This part bolts a foundry robot to its steel stand, carries the gearbox of its upright axis and takes in its cables; 2,000 are needed a year. Measured from that axis and the stand's face, it meets four pads, 176 by 84 and 397 out on the diagonals, with M24 bolts on R400 at 7.5° to each side and Ø45 sleeves at two opposite bolts; the gearbox sits 222 high on a Ø140 pilot, with 18 M16 on R118 in three groups, over a Ø90 cable passage. A 700 by 172 socket plate stands 640 behind the axis, a 188 by 552 cover lies above the connections, a cable gland needs a Ø50 bore 434 behind, and a stop pin 25 thick rocks 18° each way on a Ø20 axle, 332 to the left and 55 high; two M6 screws earth it in the connection room, and an M8 screw on a post marks the axis's zero, 240 high on R310, 150° to the left of straight ahead; the load is 24 kNm of overturning and 9.5 kNm of twist, amid dust and water jets.

The load must spread from a gearbox on R118 to bolts on R400, with cables passing under it. That calls for a hollow, flared body, so I cast it in ductile iron round sand cores. The neck widens from Ø348 at the top to a broad rim 85 high, whose walls are 24 thick. The ceiling under the gearbox is 35 thick. The overturning moment pulls 2 x 24 / (8 x 0.4) = 15 kN on the worst M24, and about 23 kN on the worst M16.

Only four feet touch the stand, so four small faces are milled and not the whole underside. The connection room behind has a cast floor, so spray from below can't enter. Socket plate and cover lie on raised lands that are milled flat, and the cover sits in a recess that drains forward. The stop pin rocks in a slot 27 wide, in a solid block at the rim.

The part in CadQuery (millimetres):

```python
"""Base."""

import math
import cadquery as cq


def polar(radius, angle, centre=(0, 0)):
    return centre[0] + radius * math.cos(math.radians(angle)), centre[1] + radius * math.sin(math.radians(angle))


def clusters(groups, start, radius, count, step):
    """Evenly spaced groups of points on one circle; step is the angle inside a group."""
    return [polar(radius, start + g * 360 / groups + (k - (count - 1) / 2) * step) for g in range(groups) for k in range(count)]


def grid(us, vs):
    return [(u, v) for u in us for v in vs]


def rect(u0, u1, v0, v1, r=0):
    """Outlines are lists of corners (u, v, radius); u, v are y, z across X, x, z across Y and x, y across Z."""
    return [(u0, v0, r), (u1, v0, r), (u1, v1, r), (u0, v1, r)]


PITCH = {3: 0.5, 4: 0.7, 5: 0.8, 6: 1, 8: 1.25, 10: 1.5, 12: 1.75, 14: 1.5, 16: 2, 20: 1.5, 24: 3}  # M14 and M20 are the fine threads of oil plugs and sockets
CLEARANCE = {3: 3.4, 4: 4.5, 5: 5.5, 6: 6.6, 8: 9, 10: 11, 12: 13.5, 16: 17.5, 24: 26}


class Bolting:
    """Socket screws M size x length. Their heads bear on the xy plane of the place, and they clamp grip."""

    def __init__(self, size, length, grip, place, points):
        self.size, self.length, self.grip, self.place, self.points = size, length, grip, place, points

    def places(self, below):
        return [self.place * cq.Location((u, v, -below)) for u, v in self.points]

    def clear(self, below=0, depth=None):
        return [drilling(p, CLEARANCE[self.size], (depth or self.grip - below) + 1) for p in self.places(below)]

    def tapped(self, through=0):
        thread = math.ceil((through or self.length - self.grip) + 2.5 * PITCH[self.size])
        return [drilling(p, self.size, math.ceil(thread + 3 * PITCH[self.size]), thread) for p in self.places(self.grip)]


def turn_z(angle):
    return cq.Location((0, 0, 0), (0, 0, 1), angle)


def facing(up, at):
    """The place on a plane across X, Y or Z whose z axis looks toward up."""
    origin = tuple(at if axis == up[1] else 0 for axis in "XYZ")
    normal = tuple(int(up[0] + "1") if axis == up[1] else 0 for axis in "XYZ")
    return cq.Location(cq.Plane(origin, (0, 1, 0) if up[1] == "X" else (1, 0, 0), normal))


def spot(up, at, u, v):
    return facing(up, at) * cq.Location((u, v if up in ("+X", "-Y", "+Z") else -v, 0))


def bolting(size, length, grip, up, at, points):
    """Screws whose heads look toward up and bear on the plane at that coordinate."""
    return Bolting(size, length, grip, facing(up, at), [(u, v if up in ("+X", "-Y", "+Z") else -v) for u, v in points])


STOCK = 3  # on cast faces that are machined
GASKET_GAP = 0.8
LEAD_IN = 1
GLAND_D = 50
PAD_L, PAD_W, PAD_T = 176, 84, 15
BOLT_R, BOLT_STEP = 400, 15
BOLT_SEAT, WASHER_T = 82, 4
FOOT_R = polar(BOLT_R, BOLT_STEP / 2)[0]
BASE_BOLTS = bolting(24, 130, BOLT_SEAT + WASHER_T + PAD_T, "+Z", BOLT_SEAT + WASHER_T, clusters(4, 45, BOLT_R, 2, BOLT_STEP))
SLEEVE_D = 45
SLEEVES = BASE_BOLTS.points[::4]
BASE_RIM, BASE_TOP, BASE_CEILING = 85, 222, 187
BASE_PLAN = [(-405, -372, 200), (405, -372, 245), (405, 372, 245), (-405, 372, 200)]
BASE_NECK = [(0, 60), (352, 60), (352, 83), (224, 119, 10), (219, 147, 8), (193, 158, 25), (182, 206, 4), (175, 210), (174, BASE_TOP + STOCK), (0, BASE_TOP + STOCK)]
TAIL_H, TAIL_HALF = 205, 378
TAIL_SIDE = [(-655, 5, 0), (-412, 5, 0), (-412, TAIL_H, 25), (-722, TAIL_H, 6)]
TAIL_EAR = [(-510, 5, 0), (-316, 5, 0), (-323, 209, 42), (-402, 209, 30), (-420, 192, 20), (-510, 192, 6)]
LIFTING_HOLE = (-368, 165)
STOP_PIN_Y = 332
STOP_PIVOT = 55
STOP_PIN_W = 64
STOP_SLOT = 27
STOP_LEAN = 18
MARK_ANGLE, MARK_R, MARK_TOP = 150, 310, 258  # the post that carries the zero mark of axis 1
MARK_SCREW = Bolting(8, 12, 1.6, turn_z(MARK_ANGLE) * facing("+X", MARK_R + 1.6), [(0, MARK_TOP - 18)])
SOCKET_WALL, TAIL_WALL = -640, -434
TAIL_FLOOR = 21  # of the connection bay
SOCKET_SEAT, COVER_SEAT = SOCKET_WALL + GASKET_GAP, TAIL_H - 4
SOCKET_LAND, COVER_LAND = rect(-344, 344, 10, 176, 20), rect(-626, -438, -276, 276, 14)
SOCKET_OPENING = [(-316, 38, 20), (232, 38, 5), (232, TAIL_FLOOR, 5), (316, TAIL_FLOOR, 20), (316, 155, 20), (-316, 155, 20)]
COVER_OPENING = rect(-596, -468, -245, 245, 25)
BASE_GLAND = spot("-X", TAIL_WALL, 0, 64)
SHEET_T, SOCKET_T = 3, 4
BASE_COVER_SCREWS = bolting(6, 16, SHEET_T + GASKET_GAP, "+Z", COVER_SEAT + GASKET_GAP + SHEET_T, grid((-612, -452), range(-262, 263, 131)))
SOCKET_PLATE_SCREWS = bolting(6, 16, SOCKET_T + GASKET_GAP, "-X", SOCKET_WALL - SOCKET_T, grid((-333, 333), (30, 140)) + grid((-218, -75, 75, 218), (24, 166)))
EARTH_SEAT = 156
EARTH_STACK = 1.7
EARTH_SCREWS = bolting(6, 10, EARTH_STACK, "+Z", EARTH_SEAT + EARTH_STACK, grid((-496,), (-150, -105)))
CARRIER1_PILOT = 140
CARRIER1_SCREWS = bolting(16, 60, BASE_TOP - BASE_CEILING, "-Z", BASE_CEILING, clusters(3, 60, 118, 6, 16))
CLAMP_SCREW = bolting(8, 35, 22, "+Z", 114 + 22, [(-360, 0)])  # holds a cable clamp under the tunnel roof


def outline(plane, corners):
    """A polygon with rounded corners, drawn on a workplane."""
    points = [cq.Vector(c[0], c[1]) for c in corners]
    for k, corner in enumerate(corners):
        here, radius = points[k], corner[2] if len(corner) > 2 else 0
        back, on = (points[k - 1] - here).normalized(), (points[(k + 1) % len(points)] - here).normalized()
        half = back.getAngle(on) / 2
        reach = radius / math.tan(half)
        start = here + back * reach
        plane = plane.lineTo(start.x, start.y) if k else plane.moveTo(start.x, start.y)
        if radius:
            crown = here + (back + on).normalized() * (radius / math.sin(half) - radius)
            plane = plane.threePointArc(crown, here + on * reach)
    return plane.close()


def inset(corners, by, least=3):
    """The outline moved inward; its corners stay round."""
    turn = math.copysign(1, sum(a[0] * b[1] - b[0] * a[1] for a, b in zip(corners, corners[1:] + corners[:1])))
    moved = []
    for before, (u, v, radius), after in zip(corners[-1:] + corners[:-1], corners, corners[1:] + corners[:1]):
        a, b = cq.Vector(u - before[0], v - before[1]).normalized(), cq.Vector(after[0] - u, after[1] - v).normalized()
        shift = cq.Vector(-a.y - b.y, a.x + b.x) * (turn * by / (1 + a.dot(b)))
        moved.append((u + shift.x, v + shift.y, radius and max(radius - by * math.copysign(1, turn * a.cross(b).z), least)))
    return moved


def across(axis, at):
    return cq.Workplane({"X": "YZ", "Y": "XZ", "Z": "XY"}[axis], origin=tuple(at if a == axis else 0 for a in "XYZ"))


def slab(axis, levels, rounds=(0, 0)):
    """A body between outlines at two levels (coordinate, corners) along an axis, with the edges of its two ends rounded."""
    (start, near), (end, far) = levels
    if near == far:
        body = outline(across(axis, start), near).extrude(start - end if axis == "Y" else end - start)  # XZ looks toward -Y
    else:
        body = cq.Workplane(obj=cq.Solid.makeLoft([outline(across(axis, level), corners).val() for level, corners in levels], True))
    for level, radius in zip((start, end), rounds):
        if radius:
            body = body.edges().filter(lambda e: abs(e.Center().toTuple()["XYZ".index(axis)] - level) < 0.001).fillet(radius)
    return body


def prism(axis, start, end, corners, rounds=(0, 0), draft=0):
    """An extrusion that narrows toward its end by the draft angle."""
    far = inset(corners, abs(end - start) * math.tan(math.radians(draft))) if draft else corners
    return slab(axis, [(start, corners), (end, far)], rounds)


def turned(profile, at=cq.Location()):
    """A profile of (radius, z[, corner radius]) revolved about the z axis of a place."""
    return outline(cq.Workplane("XZ"), profile).revolve(360, (0, 0, 0), (0, 1, 0)).val().moved(at)


def boss(place, d, height, depth=10, edge=3, draft=5):
    """A round cast boss that stands height above its place and is rooted depth below it."""
    return turned([(0, -depth), (d / 2 + (height + depth) * math.tan(math.radians(draft)), -depth), (d / 2, height, edge), (0, height)], place)


def seat(up, centre, d, floor, top, fit=False):
    """A milled round face or bore that looks toward up, from its floor to top; a bore that fits gets a lead-in."""
    r, h = d / 2, abs(top - floor)
    mouth = [(r, h - LEAD_IN), (r + LEAD_IN, h)] if fit else [(r, h)]
    return turned([(0, 0), (r, 0), *mouth, (0, h)], spot(up, floor, *centre))


def land(up, corners, floor, top):
    """A raised face inside an outline, milled flat at floor."""
    return prism(up[1], floor, top, corners).val()


def tap_drill(size):
    return {8: 6.8, 12: 10.2}.get(size, size - PITCH[size])


def drilling(place, d, depth, thread=0):
    """A hole that runs down the z axis of its place; thread is the tapped length."""
    r = tap_drill(d) / 2 if thread else d / 2
    steps = [(d / 2, -thread), (r, -thread)] if thread else []
    return turned([(0, 1), (d / 2, 1), *steps, (r, -depth), (0, -depth - (0.6 * r if d <= 25 else 0))], place)


def tapping(place, size, thread):
    return drilling(place, size, thread + 3 * math.ceil(PITCH[size]), thread)


FEET = [turn_z(45 + 90 * k) * cq.Location((FOOT_R, 0, 0)) for k in range(4)]
FOOT_PLAN = rect(-PAD_W / 2, PAD_W / 2, -PAD_L / 2, PAD_L / 2, 30)
BASE_CUTS = [seat("+Z", (0, 0), 372, BASE_TOP, BASE_TOP + STOCK), seat("+Z", (0, 0), CARRIER1_PILOT, BASE_TOP - 12, BASE_TOP, True),
             *(seat("+Z", p, 54, BOLT_SEAT, BASE_RIM) for p in BASE_BOLTS.points),
             *(seat("-Z", polar(FOOT_R, 45 + 90 * k), 190, 0, -STOCK) for k in range(4)), *(seat("-Z", p, SLEEVE_D, 10, 0, True) for p in SLEEVES),
             seat("-Z", (0, 0), 272, BASE_CEILING, BASE_CEILING - STOCK), *(seat("+Z", p, 32, EARTH_SEAT, EARTH_SEAT + STOCK) for p in EARTH_SCREWS.points),
             land("+Z", inset(COVER_LAND, -3), COVER_SEAT, COVER_SEAT + STOCK), land("-X", inset(SOCKET_LAND, -3), SOCKET_SEAT, SOCKET_SEAT - STOCK)]
BASE_TOOLING = [drilling(spot("+Z", BASE_RIM, x, y), 8.5, 36) for x, y in ((362, -60), (362, 60), (-350, -135), (-350, 135))]  # to clamp it for milling
STOP_AXLE = drilling(spot("+Y", 371, 0, STOP_PIVOT), 20, 80)
STOP_PIN_AT = cq.Location((0, STOP_PIN_Y, STOP_PIVOT), (0, 1, 0), STOP_LEAN)
BASE_HOLES = [STOP_AXLE, *MARK_SCREW.tapped(), *BASE_BOLTS.clear(below=WASHER_T, depth=BOLT_SEAT), *CARRIER1_SCREWS.clear(), *BASE_COVER_SCREWS.tapped(through=22), *SOCKET_PLATE_SCREWS.tapped(through=20), *EARTH_SCREWS.tapped(),
              *(tapping(spot(up, y, -607, 72), 10, 14) for up, y in (("-Y", -TAIL_HALF), ("+Y", TAIL_HALF))), tapping(spot("-Y", -377, -23, 62), 10, 16), *CLAMP_SCREW.clear(),
              tapping(spot("-Y", -372, 0, 17), 6, 10), tapping(spot("-Y", -TAIL_HALF, -522, 134), 6, 10), drilling(BASE_GLAND, GLAND_D, 26)]


def base_outside():
    tail = prism("Y", -TAIL_HALF, TAIL_HALF, TAIL_SIDE).faces("<Y or >Y").edges().filter(lambda e: e.Center().z > 20).fillet(5)
    body = (
        prism("Z", 5, BASE_RIM, BASE_PLAN, (0, 7), draft=1.5)
        .union(turned(BASE_NECK))
        .union(tail)
        .cut(prism("Z", COVER_SEAT - 2, TAIL_H + 1, rect(-636, -400, -286, 286, 12)))  # the cover lies flush; its recess drains forward
        .union(prism("Z", COVER_SEAT - 3, COVER_SEAT + STOCK, COVER_LAND))
    )
    for side in (-1, 1):
        body = body.union(prism("Y", side * (TAIL_HALF - 32), side * (TAIL_HALF + 6), TAIL_EAR, (0, 4)))
    for y in (-300, 400):
        body = body.cut(across("Y", y).moveTo(*LIFTING_HOLE).circle(36 / 2).extrude(100))
    body = body.union(prism("X", -420, -190, [(-100, 60, 0), (100, 60, 0), (82, 136, 30), (-82, 136, 30)]))  # cable tunnel
    for foot in FEET:
        body = body.union(prism("Z", 8, -STOCK, inset(FOOT_PLAN, 1), draft=5).val().moved(foot))
    return (
        body
        .union(boss(spot("-Y", -370, -23, 62), 22, 7, edge=2))
        .union(boss(spot("+Z", 116, -35, -256), 20, 0, depth=14, edge=2))  # datum pad
        .union(prism("Y", STOP_PIN_Y - 37, STOP_PIN_Y + 36, [(-108, 70, 0), (108, 70, 0), (94, 165, 12), (-94, 165, 12)], (4, 4)))  # socket of the stop pin
        .union(slab("Z", [(80, rect(MARK_R - 58, MARK_R, -34, 34, 5)), (MARK_TOP, rect(MARK_R - 26, MARK_R, -14, 14, 5))], (0, 4)).val().moved(turn_z(MARK_ANGLE)))
    )


def connection_bay():
    """The connection bay, with a shelf for the earth screws."""
    bay = (
        prism("X", SOCKET_WALL + 20, TAIL_WALL, rect(-352, 352, TAIL_FLOOR, TAIL_H - 22, 16), (8, 8))
        .cut(prism("Z", EARTH_SEAT - 20, EARTH_SEAT - 3, rect(-512, -420, -168, -87, 12), (3, 3)))
    )
    for x, y in EARTH_SCREWS.points:
        bay = bay.cut(boss(cq.Location((x, y, EARTH_SEAT)), 22, STOCK, edge=0))
    return (
        bay
        .union(prism("X", -760, SOCKET_SEAT + 2, rect(-356, 356, -30, TAIL_H - 18, 22)))
        .cut(prism("X", SOCKET_SEAT - STOCK, SOCKET_SEAT + 2, SOCKET_LAND))
        .union(prism("X", -700, -600, SOCKET_OPENING))
        .union(prism("Z", 170, 235, COVER_OPENING))
    )


def base_room():
    room = prism("Z", -40, BASE_RIM - 28, inset(BASE_PLAN, 22), (0, 10), draft=2)
    for foot in FEET:
        room = room.cut(prism("Z", -40, BASE_RIM, rect(-25, 70, -PAD_L / 2, PAD_L / 2, 24)).val().moved(foot))
    for foot in FEET:
        room = room.union(prism("Z", 22, BASE_RIM - 26, rect(-60, 26, -26, 26, 15)).val().moved(foot))
    flank = [(*(STOP_PIN_AT * cq.Location((STOP_PIN_W / 2, 0, z))).toTuple()[0][::2], 0) for z in (70, 150)]
    side = [(STOP_PIN_W / 2 + 6, 0, 0), (STOP_PIN_W / 2 + 6, STOP_PIVOT, 0), *flank]
    return (
        room
        .union(across("Z", -40).pushPoints(BASE_BOLTS.points).circle(22 / 2).extrude(BASE_RIM + 20 + 40))
        .union(turned([(0, -40), (330, -40), (336, 5), (335, 48, 20), (232, 86, 40), (160, 150, 30), (156, BASE_CEILING - STOCK, 8), (55, BASE_CEILING - STOCK), (53, 260), (0, 260)]))
        .union(prism("X", TAIL_WALL + 22, -150, [(-66, -30, 0), (66, -30, 0), (60, 114, 20), (-60, 114, 20)]))
        .union(connection_bay())
        .cut(prism("Y", STOP_PIN_Y - 37, 360, rect(-62, 62, 14, 80, 10)))
        .union(prism("Y", STOP_PIN_Y - STOP_SLOT / 2, STOP_PIN_Y + STOP_SLOT / 2, side + [(-x, z, r) for x, z, r in side[::-1]]))
    )


result = (
    base_outside()
    .cut(base_room())
    .cut(cq.Workplane("XY").newObject(BASE_CUTS))
    .cut(cq.Workplane("XY").newObject(BASE_TOOLING + BASE_HOLES))
)
```
